Needed 400 times a year, two to a cabinet and alike for both sides, this post divides the switchgear bay in front from the power bay behind, and fills the 1,296 mm between the lower and upper side members, both 40 mm wide. Measured from its front face and lower end, it backs the seam in the cabinet's side: a fixed wall rests on its outer face up to 14 mm and a removable panel begins at 16 mm, whose M6 screws sit at 43 mm, at heights of 361, 746 and 806 mm. Cross members 40 mm square for the switchgear plate meet its inner face flush with the front, centred at 233, 550 and 776 mm, a side member meets its back at 726 to 826 mm, an air baffle's ledge at 238 to 278 mm, and a crane lift can pull it lengthwise with 7.9 kN.

The seam sets the depth of this post. It has to support the edge of the fixed wall and still lie under the panel's screws, 43 mm behind its front face. A 40 mm tube would end 3 mm short of them, so I use S235 tube of 40 x 60 x 3 mm with the 60 mm running front to back. Its 40 mm width matches the members above and below.

The crane's pull is easily borne: about 510 mm² remain at a screw hole, and 7,900 / 510 = 15 MPa.

The three M6 threads pass through both side walls. That costs only a longer drill stroke and makes left and right posts one piece. A 3 mm wall holds three turns, enough for a panel screw. The post is sawn square at both ends, welded in a jig, then drilled and tapped from a template, and powder-coated with the frame.

The model, in CadQuery:

```python
"""Mid post. The origin is the middle of the section at the lower end; y runs to the back, and the front face is y = -30."""

import cadquery as cq

DEPTH = 1650
BODY_H = 1400
SKID_H = 90
DECK_T = 2
TOP = SKID_H + BODY_H
FLOOR_Z, ROOF_Z = SKID_H + DECK_T, TOP - DECK_T
PANEL_Y, PANEL_EDGE = 331, 27  # front edge of the side panels; screws from an upright edge
PANEL_MID = (PANEL_Y + DEPTH) / 2
SCREW_YS = (PANEL_Y + PANEL_EDGE, PANEL_MID, DEPTH - PANEL_EDGE)
LOWER_ZS, UPPER_ZS = (128, 513, 898), (958, 1460)
TUBE, TUBE_WALL, TUBE_R = 40, 3, 5
DEEP_TUBE = 60
HEAD_Z = ROOF_Z - TUBE
PARTITION_Y = 315


def box_tube(w, h, length, wall=TUBE_WALL, r=TUBE_R):
    outer = cq.Workplane("XY").box(w, h, length, centered=(True, True, False)).edges("|Z").fillet(r)
    inner = (
        cq.Workplane("XY")
        .box(w - 2 * wall, h - 2 * wall, length, centered=(True, True, False))
        .edges("|Z")
        .fillet(r - wall)
    )
    return outer.cut(inner)


foot = FLOOR_Z + DEEP_TUBE
holes = (
    cq.Workplane("YZ")
    .pushPoints([(SCREW_YS[0] - PARTITION_Y - DEEP_TUBE / 2, z - foot) for z in (*LOWER_ZS[1:], UPPER_ZS[0])])
    .circle(6 / 2)
    .extrude(TUBE, both=True)
)
post = box_tube(TUBE, DEEP_TUBE, HEAD_Z - foot).cut(holes)

result = post
```
